On each broad side of a gripper, the thin arms of two jaws slide on a flat body. Cover them, keep them and their pivots in place, and stop the jaws from being forced too far open. One piece should serve both sides.

Datum: y from the gripper's rear plane, x from its middle. The body is 49 mm wide and 35 mm thick, from y = 2.5 to 46.5. It is in two parts, which a loose lap joint at y = 10.5 only lines up; the covers must hold them together, against 5 N from any side at y = 67. The arms are 2.5 mm thick and pivot at x = ±12, y = 22. They never come below y = 10, and when closed leave 8 mm free about x = 0 at y = 42.6. Each arm's hub, 11.8 mm radius, is cut back to 9 mm over an arc. About the right pivot, with the jaw open, that arc runs from 221° to 295° from +x, and closing the jaw turns it 35° further; the left is its mirror image, but from 214°. Stop the jaw 5° past open, against 5 N at its tip, 52 mm out.

The body has holes for 2 mm screws at (0, 42.6) and (±10.4, 6.5); heads are 3.8 mm wide, 1.6 mm high. Trim will hide them. 10,000 a year.

A plate 1.9 mm thick stands 3 mm off the body, so the 2.5 mm arms have 0.25 mm of play on each face. It rests where the arms never go: on a spacer across the rear, up to y = 9.6, and on a 7.2 mm post at the front. Both carry the screws, so tightening them can't pinch the arms.

The rear screws enter one part of the body and the front screw the other, so the covers tie the two together. 5 N square to the covers, 56.5 mm ahead of the joint, gives 0.28 N m, or 8 N of pull in one cover, 35 mm from the other. Its front screw then bears on the 1.7 mm floor with under 3 MPa. Pushed sideways, the front part tips about the joint's end, 24.5 mm from the line of its screws: 12 N, shared by both covers, so 6 N in each.

Two lugs reach into the hubs' recesses, from 9.4 to 13.5 mm radius. The right one ends at 290°, which leaves the jaw its 5°. It starts at 274°, 18° clear of the recess's other end when the jaw is closed. A 5 N push at 52 mm gives 0.26 N m, or about 25 N at 10.6 mm radius, shared by the covers on both sides. That is under 3 MPa at a lug's root.

The piece is symmetrical about x = 0, so it fits either side. The heads sit in 4.2 mm bores on a 1.7 mm floor, 1.6 mm below the surface, which leaves room for the trim's pegs. It is moulded in ABS, with the spacer cored out against sink marks.

CAD program (build123d, mm):

```python
"""Gripper cover."""

import math
from functools import cache
from build123d import *

DRAFT = 0.6
CLEAR = 2.2
GAP = 2.5
HAND_W, HAND_H, HAND_FRONT, HAND_CORNER = 49, 35, 46.5, 8
JAW_SLOT, COVER_T, SPACER_END, POST_D = 3, 1.9, 9.6, 7.2
COVER_SCREWS = ((0, 42.6), (10.4, 6.5), (-10.4, 6.5))
COVER_BORE = 4.2
COVER_FLOOR = 1.7
JAW_X = 12
JAW_Z = 22
JAW_STOP_IN, JAW_STOP_OUT, JAW_STOP_FROM, JAW_STOP_TO = 9.4, 13.5, 274, 290  # lugs on the covers, about the pivots
CUT = Mode.SUBTRACT


def polar(radius, angle):
    return radius * math.cos(math.radians(angle)), radius * math.sin(math.radians(angle))


def lean(height, angle=DRAFT):
    return abs(height) * math.tan(math.radians(angle))


def drafted(figure, z0, z1, mode=Mode.ADD, on=Plane.XY, angle=DRAFT):
    """A prism of what figure() draws, full size at z0 and narrower toward z1."""
    root = Plane(on.offset(z0).origin, z_dir=on.z_dir * math.copysign(1, z1 - z0))
    with BuildSketch(on.offset(z0)) as sketch:
        figure()
    with BuildPart() as prism:
        extrude(sketch.sketch, abs(z1 - z0), dir=root.z_dir)
        if angle:
            draft(prism.faces() - prism.faces().filter_by(root), root, angle)
    add(prism.part, mode=mode)


def oblong(x0, x1, y0, y1, mode=Mode.ADD):
    with Locations(((x0 + x1) / 2, (y0 + y1) / 2)):
        Rectangle(abs(x1 - x0), abs(y1 - y0), mode=mode)


def peg(d, z0, z1, spots=((0, 0),), mode=Mode.ADD, on=Plane.XY, angle=0):
    """Round bosses, of diameter d at z0; with an angle they narrow toward z1."""
    radii = (d / 2, d / 2 - lean(z1 - z0, angle))[:: 1 if z1 > z0 else -1]
    with Locations(*[on.location * Pos(x, y, (z0 + z1) / 2) for x, y in spots]):
        if angle:
            Cone(*radii, abs(z1 - z0), mode=mode)
        else:
            Cylinder(d / 2, abs(z1 - z0), mode=mode)


def bore(d, z0, z1, spots=((0, 0),), on=Plane.XY, angle=0):
    peg(d, z0, z1, spots, CUT, on, angle)


def sector(r0, r1, a0, a1, mode=Mode.ADD):
    with BuildLine() as rim:
        for r in (r0, r1):
            ThreePointArc(polar(r, a0), polar(r, (a0 + a1) / 2), polar(r, a1))
        for a in (a0, a1):
            Line(polar(r0, a), polar(r1, a))
    make_face(rim.edges(), mode=mode)


HAND_FACE = HAND_H / 2
COVER_TOP = HAND_FACE + JAW_SLOT + COVER_T


@cache
def make_gripper_cover():
    """y runs along the gripper, z out from its middle."""
    under, post = HAND_FACE + JAW_SLOT, COVER_SCREWS[0]
    with BuildPart() as lugs:  # the jaws open against these
        drafted(lambda: sector(JAW_STOP_IN, JAW_STOP_OUT, JAW_STOP_FROM, JAW_STOP_TO), under, HAND_FACE, on=Plane((JAW_X, JAW_Z, 0)))
        mirror(about=Plane.YZ)
    with BuildPart() as cover:
        with BuildSketch(Plane.XY.offset(under)):
            with Locations((0, (GAP + HAND_FRONT) / 2)):
                RectangleRounded(HAND_W, HAND_FRONT - GAP, HAND_CORNER)
        extrude(amount=COVER_T)
        fillet(cover.edges().group_by(Axis.Z)[-1], 0.5)
        with BuildSketch(Plane.XY.offset(HAND_FACE)):  # spacer and post, between which the jaws swing
            with Locations((0, (GAP + HAND_FRONT) / 2)):
                RectangleRounded(HAND_W, HAND_FRONT - GAP, HAND_CORNER)
            oblong(-HAND_W, HAND_W, SPACER_END, HAND_W, mode=CUT)
            for x0, x1, y0 in ((-6.8, 6.8, 4), (14, 20.5, 5.4), (-14, -20.5, 5.4)):
                oblong(x0, x1, y0, SPACER_END - 1.3, mode=CUT)
            with Locations(post):
                Circle(POST_D / 2)
            oblong(-POST_D / 2, POST_D / 2, post[1], HAND_FRONT)
        extrude(amount=JAW_SLOT)
        add(lugs.part)
        bore(COVER_BORE, COVER_TOP, HAND_FACE + COVER_FLOOR, COVER_SCREWS, angle=DRAFT)
        bore(CLEAR, HAND_FACE, under, COVER_SCREWS)
    return cover.part


result = make_gripper_cover()
```
